Under a robot's sliding aluminium arm, near each end, this piece meets a shock absorber on the carriage and so ends an overrun: 320 J over 20 mm. The absorber's 22 mm head lies on the arm's centreline with its axis 18 mm below the arm's underside; the guide blocks begin 31 mm either side of that centreline, the carriage's plate lies 33 mm below the underside, and the arm's floor is 12 mm thick. The yearly need is 600, and the arm is slid into its guides before these pieces can go on.

The mean force is 320/0.02 = 16 kN, acting 18 mm below the arm, so the piece must resist both shear and tipping. A block sawn from 6061 flat bar needs only drilling and counterboring after that.

It is 45 mm wide, which leaves 8.5 mm to the guide blocks on each side. Its height of 30 mm covers the absorber's head, which spans 7 to 29 mm, and leaves 3 mm over the carriage's plate. Along the arm it is 40 mm long.

Four M6 screws, 28 x 22 mm apart, take the load. If friction gives way they see 16,000/(4 x 20) = 200 MPa in shear, and tipping pulls the far two with some 4.3 kN each; grade 8.8 bears both. Heads are sunk 10 mm from below, so the piece can be fitted with the arm already in its guides, and M6 x 30 screws get 10 mm of thread in the floor.

The part in CadQuery (millimetres):

```python
"""Buffer lug, drawn upside down: z = 0 bears on the arm's underside and z runs down from it; y runs along the arm."""

import cadquery as cq

CLEAR = {3: 3.4, 4: 4.5, 5: 5.5, 6: 6.6, 8: 9, 10: 11, 12: 13.5, 16: 18}
SPOT = {3: 6.5, 4: 8, 5: 10, 6: 11, 8: 15, 10: 18}  # counterbores


def grid(firsts, seconds):
    return [(a, b) for a in firsts for b in seconds]


def both(size, middle=0):
    return (middle - size, middle + size)


LUG_L, LUG_W, LUG_H, LUG_SINK, LUG_SCREWS = 45, 40, 30, 10, grid(both(14), both(11))  # size across the arm, along it and down from it; depth of the counterbores; places of the screws

lug = (
    cq.Workplane("XY")
    .box(LUG_L, LUG_W, LUG_H, centered=(True, True, False))
    .faces(">Z")
    .workplane()
    .pushPoints(LUG_SCREWS)
    .cboreHole(CLEAR[6], SPOT[6], LUG_SINK)
)

result = lug
```
